- End support for two grooved bars on which 25 upright wafers of 200 mm stand. A rest has one at each end; the machine has three rests, one in the rinse tank and two on lifting combs.
- Datum: the wafers' axis; y sideways, z up.
- Bars: PVDF, 26 in diameter, axes at y ±44.8, z -96.1. Their shoulders are 164 apart, with spigots of 11.96 x 8 beyond.
- Foot: on a PVDF floor at z -145.
- On one comb a roller with 2.9 journals turns at y 0, z -101.85. It must stand 0.15 proud of the wafers' resting line.
- The combs rise through a window 186 long and 120 wide.
- Load: a batch of 13 N, half on each end.
- Rinse water with traces of hydrofluoric acid; nothing may shed particles.
- 72 a year.

The load is only 6.5 N, so the bars, the window and the acid decide this part.

- **Material:** PVDF withstands the acid traces and welds to the PVDF bars and floor, so no screws stand in the rinse water.
- **Outline:** 116 wide covers the bars' outer edges at 115.6 and leaves 2 on each side in the window. The height runs from the floor at -145 to -83, level with the bars' tops.
- **Thickness:** 8, the length of the spigots. Two cheeks and the bars make 180, which leaves 3 at each end of the window.
- **Holes:** two of 12 for the spigots, with about 7 of material above and beside them, and one of 3.0 in which the 2.9 journal runs.
- **Process:** milled, with all three holes reamed in the same set-up. The roller stands just 0.15 proud, so an error between the holes would soon use that up.
- **One version:** all six have the roller's hole. Four don't use it, but a second drawing would cost more than the hole.

CAD program (CadQuery, mm):

```python
"""Rest cheek."""

import math
import cadquery as cq

SIDES = (1, -1)

WAFER_D = 200
REST_ROOT = 12  # diameter of the root of a rest bar's grooves
BAR_END = 12
REST_BARS = [
    (
        (WAFER_D + REST_ROOT) / 2 * math.cos(math.radians(-90 + s * 25)),
        (WAFER_D + REST_ROOT) / 2 * math.sin(math.radians(-90 + s * 25)),
    )
    for s in SIDES
]
CHEEK_T = 8
CHEEK_W = 116
CHEEK_Z = (-145, -83)
ROLLER_D = 4
ROLLER_JOURNAL = 2.9
ROLLER_PROUD = 0.15
ROLLER_Z = ROLLER_PROUD - (WAFER_D + ROLLER_D) / 2  # it carries and turns each wafer until the notch lets it down on the bars

cheek = (
    cq.Workplane("YZ")
    .workplane(offset=-CHEEK_T / 2)
    .moveTo(0, sum(CHEEK_Z) / 2)
    .rect(CHEEK_W, CHEEK_Z[1] - CHEEK_Z[0])
    .pushPoints(REST_BARS)
    .circle(BAR_END / 2)
    .pushPoints([(0, ROLLER_Z)])
    .circle((ROLLER_JOURNAL + 0.1) / 2)
    .extrude(CHEEK_T)
)

result = cheek
```
